Output shaft of a small steering servo; the car's upper arm holds its top end. Heights in mm above the servo's underside.

- Lower bearing 3 × 6 × 2 at 19.4 to 21.4; upper bearing 5 × 9 × 3 at 23.9 to 26.9.
- Output gear: bore 4.5 H6, from 21.6 to 23.9, hub against the upper bearing. Gear and upper bearing are fitted from below.
- Cover: hole Ø6.3, top face at 27.6.
- Arm's fork: slot 3.6 wide, its floor 4.2 from the hinge at the corners. A Ø2.99 hinge sleeve crosses at 30.6 and must turn in the shaft.
- Magnet Ø2 × 1 at the lower end, face at 19.1, read by a chip beneath; its field must stay undisturbed.
- 0.235 N·m from gear to fork, and 2.6 N sideways at the hinge.
- Dusty, dry air. 2,000 a year.

Torque enters at the gear and leaves at the hinge, and a magnet sits in the foot. Stainless 303 leaves the field alone, resists rust and turns well. All journals are turned in one chucking, and the seats are ground.

From the collar down, diameters fall: collar 5.9, bearing 5.0, gear seat 4.52, neck 3.6 and journal 3.0 mm. Bearing and gear therefore go on from below and stop against the collar. The gear seat is 0.02 mm tight. Shear there is 16 × 235 / (π × 4.5³) = 13 MPa.

Above the collar the 5.3 mm post is milled to a tab 3.4 mm thick, which leaves 0.2 mm of play in the fork. Its cross hole is reamed to 3.0 mm, 0.01 mm over the sleeve. The metal beside the hole thins to 0.5 mm at the tab's faces, which the torque test should watch.

A pocket 2.05 mm across takes the glued magnet.

The model, in CadQuery:

```python
"""Output shaft."""

import math
import cadquery as cq

UPPER_BEARING, LOWER_BEARING = (5.0, 9.0, 3.0), (3.0, 6.0, 2.0)  # MR95-2RS, whose rubber seals shut the gearbox at the post, and MR63
UPPER_BEARING_Z = 23.9
LOWER_BEARING_Z = 19.4
PRESS = 0.02
POST_D, POST_TOP, POST_CHAMFER, TAB_T, TAB_CHAMFER = 5.3, 33.0, 0.5, 3.4, 0.3
HINGE_Z, HINGE_D = 30.6, 3.0
COLLAR_D, COLLAR_TOP = 5.9, 27.5
SHAFT_FOOT, NECK_D, GEAR_SEAT_Z, GEAR_SEAT_D = 19.1, 3.6, 21.6, 4.5
SHAFT_LEAD_INS = (0.2, 0.2, 0.1)  # of the journal, the gear's seat and the upper bearing's seat
NECK_Z, COLLAR_Z = LOWER_BEARING_Z + LOWER_BEARING[2], UPPER_BEARING_Z + UPPER_BEARING[2]
MAGNET_H = 1.0
MAGNET_POCKET = 2.05


def half_section(points):
    """The section (radius, z) of a turned piece."""
    return cq.Workplane("XZ").polyline(points).close()


def stepped(steps):
    """The section of a turned piece from its steps (diameter, from, to)."""
    return half_section([(0, steps[0][1]), *[(d / 2, z) for d, a, b in steps for z in (a, b)], (0, steps[-1][2])])


def circle_at(part, d, z):
    return part.edges("%CIRCLE").filter(lambda e: math.dist((e.radius(), e.Center().z), (d / 2, z)) < 1e-4)


def shaft_steps():
    """The output shaft from its foot upward, as (diameter, from, to) over the foot."""
    sizes = [LOWER_BEARING[0], NECK_D, GEAR_SEAT_D + PRESS, UPPER_BEARING[0], COLLAR_D, POST_D]
    ends = [SHAFT_FOOT, NECK_Z, GEAR_SEAT_Z, UPPER_BEARING_Z, COLLAR_Z, COLLAR_TOP, POST_TOP]
    return [(d, a - SHAFT_FOOT, b - SHAFT_FOOT) for d, a, b in zip(sizes, ends, ends[1:])]


top, flats = POST_TOP - SHAFT_FOOT, COLLAR_TOP - SHAFT_FOOT
journal, _, seat, upper, *_ = shaft_steps()
shaft = stepped(shaft_steps()).revolve(360, (0, 0), (0, 1))
for (d, start, _), lead_in in zip((journal, seat, upper), SHAFT_LEAD_INS):
    shaft = circle_at(shaft, d, start).chamfer(lead_in)
shaft = shaft.faces(">Z").edges().chamfer(POST_CHAMFER)

# the tab: two flats with bevelled tips, and the hole for the hinge sleeve
flat = (
    cq.Workplane("YZ")
    .polyline([(TAB_T / 2, flats), (POST_D, flats), (POST_D, top), (TAB_T / 2 - TAB_CHAMFER, top), (TAB_T / 2, top - TAB_CHAMFER)])
    .close()
    .extrude(POST_D, both=True)
)
hinge_hole = cq.Workplane("XZ").center(0, HINGE_Z - SHAFT_FOOT).circle(HINGE_D / 2).extrude(POST_D, both=True)
magnet_pocket = cq.Workplane("XY").circle(MAGNET_POCKET / 2).extrude(MAGNET_H)
shaft = shaft.cut(flat).cut(flat.mirror("XZ")).cut(hinge_hole).cut(magnet_pocket)

result = shaft
```
